- Final gear of a robot's track drive, one on each side: 120 a year.
- It halves the speed of a 38-tooth pinion, module 1.5, 20° pressure angle, at 85.5 mm centres. On one side an idler of the same module stands between them.
- Turns at 150 rpm with 7 N·m, 15 N·m at peak.
- Axle: 30 mm, anodised aluminium, with a 4 mm key 10 mm long.
- Along the axle, from a retaining ring at 0: the case's floor stands at 8 mm, but is open within 47 mm diameter; a ball bearing's inner ring, 35.4 mm over its shoulder, begins at 11.5 mm.
- Around it: the case's wall at 60 mm radius, and a turning 16.5 mm shaft whose centre is 67.5 mm away.
- Greased and enclosed. The robot is carried by hand, so mass counts.

Half the speed of 38 teeth means 76, with a tip diameter of 117 mm. That leaves 1.5 mm to the case and 0.75 mm to the passing shaft.

At peak the teeth carry 15 / 0.057 = 263 N. A face of 7 mm is enough: about 60 MPa at the root. It ends 1 mm before the case's floor. I use 16MnCr5, hobbed, case-hardened and ground, for wear rather than strength.

The hub runs on to 11.5 mm. It covers the whole key and stands against the bearing, and its end narrows to 35 mm so that it touches the inner ring only.

A solid disc would be needless weight, so six windows leave straight 4.5 mm spokes and a rim about 4 mm deep under the teeth. Their corners are rounded to 4.5 mm for the cutter. The bore is 30.02 mm with a broached keyway.

The model, in build123d:

```python
"""Track wheel."""

import functools
import math
from build123d import *

MODULE, BACKLASH = 1.5, 0.1
TRACK_WHEEL_Z = 76
TRACK_GEAR_X = 148.5
TRACK_GEAR_W = 7
AXLE_BEARING_X = (160, 182)
TRACK_WINDOWS = (40, 102, 4.5)
KEY_SEAT = {4: (2.5, 1.8), 5: (3, 2.3)}  # DIN 6885: depth in the shaft, in the hub


def polar(radius, angle, about=(0, 0)):
    return (about[0] + radius * math.cos(math.radians(angle)), about[1] + radius * math.sin(math.radians(angle)))


def block(xs, ys, zs, mode=Mode.ADD):
    with Locations((sum(xs) / 2, sum(ys) / 2, sum(zs) / 2)):
        Box(abs(xs[1] - xs[0]), abs(ys[1] - ys[0]), abs(zs[1] - zs[0]), mode=mode)


def profile(rows):
    """Radius and z of a turned section from rows (diameter, z) or (diameter, z, chamfer)."""
    points, out = [(row[0] / 2, row[1]) for row in rows], []
    for k, row in enumerate(rows):
        if len(row) == 2:
            out.append(points[k])
            continue
        for other in (points[k - 1], points[(k + 1) % len(rows)]):
            share = row[2] / math.dist(other, points[k])
            out.append(tuple(a + (b - a) * share for a, b in zip(points[k], other)))
    return out


def lathe(rows, mode=Mode.ADD):
    """Revolves a turned section about z."""
    with BuildSketch(Plane.XZ, mode=Mode.PRIVATE) as section:
        with BuildLine():
            Polyline(*profile(rows), close=True)
        make_face()
    revolve(section.sketch, Axis.Z, mode=mode)


def hub_keyway(bore, key, length, side=1):
    block((0, side * (bore / 2 + KEY_SEAT[key][1])), (-key / 2, key / 2), (-1, length + 1), Mode.SUBTRACT)


@functools.cache
def gear_sketch(module, teeth, helix=0, backlash=BACKLASH, addendum=1, shift=0):
    """Involute teeth of 20 degrees, one of them on +x."""
    slant = math.cos(math.radians(helix))
    pitch_r, pressure = module * teeth / 2 / slant, math.atan(math.tan(math.radians(20)) / slant)
    base, tip, root = pitch_r * math.cos(pressure), pitch_r + (addendum + shift) * module, pitch_r - (1.25 - shift) * module
    start = max(base, root + 0.3 * module)

    def half(r):
        roll = math.acos(min(base / r, 1))
        return math.degrees((math.pi / 2 + 2 * shift * math.tan(pressure)) / teeth - backlash / 2 / pitch_r + math.tan(pressure) - pressure - math.tan(roll) + roll)

    heel = half(start) + math.degrees(0.2 * module / root)
    with BuildSketch(mode=Mode.PRIVATE) as tooth:
        with BuildLine():
            for side in (-1, 1):
                Polyline(polar(root - 0.2, 0), polar(root - 0.02, side * heel), polar(start, side * half(start)))
                ThreePointArc(*(polar(r, side * half(r)) for r in (start, (start + tip) / 2, tip)))
            ThreePointArc(*(polar(tip, side * half(tip)) for side in (-1, 0, 1)))
        make_face()
    with BuildSketch() as sketch:
        Circle(root)
        with PolarLocations(0, teeth):
            add(tooth.sketch)
    return sketch.sketch


def spoke_windows(hub, rim, spoke):
    """Six windows between straight spokes."""
    with BuildSketch() as sketch:
        Circle(rim / 2)
        Circle(hub / 2, mode=Mode.SUBTRACT)
        with PolarLocations(0, 3, 0, 180):
            Rectangle(rim + 2, spoke, mode=Mode.SUBTRACT)
        fillet(sketch.vertices(), 4.5)
    return sketch.sketch


def tip_d(teeth, shift=0):
    return round(MODULE * (teeth + 2 + 2 * shift), 2)


def gear(rows, teeth, low, high, shift=0, module=MODULE):
    """The turned blank up to the roots, and the teeth between two heights."""
    core = module * (teeth - 3 + 2 * shift)
    lathe([(core if row[0] > core + module else row[0], *row[1:]) for row in rows])
    with BuildSketch(Plane.XY.offset(low), mode=Mode.PRIVATE) as rim:
        add(gear_sketch(module, teeth, shift=shift))
        Circle(core / 2 - 0.3, mode=Mode.SUBTRACT)
    extrude(rim.sketch, high - low)


TRACK_WHEEL_L = AXLE_BEARING_X[0] - TRACK_GEAR_X
TRACK_WHEEL = [(30.02, 0, 0.3), (tip_d(TRACK_WHEEL_Z), 0), (tip_d(TRACK_WHEEL_Z), TRACK_GEAR_W), (37, TRACK_GEAR_W), (37, TRACK_WHEEL_L - 1), (35, TRACK_WHEEL_L), (30.02, TRACK_WHEEL_L, 0.3)]

with BuildPart() as part:
    gear(TRACK_WHEEL, TRACK_WHEEL_Z, 0, TRACK_GEAR_W)
    hub_keyway(30, 4, TRACK_WHEEL_L)
    extrude(spoke_windows(*TRACK_WINDOWS), TRACK_GEAR_W, mode=Mode.SUBTRACT)

result = part.part
```
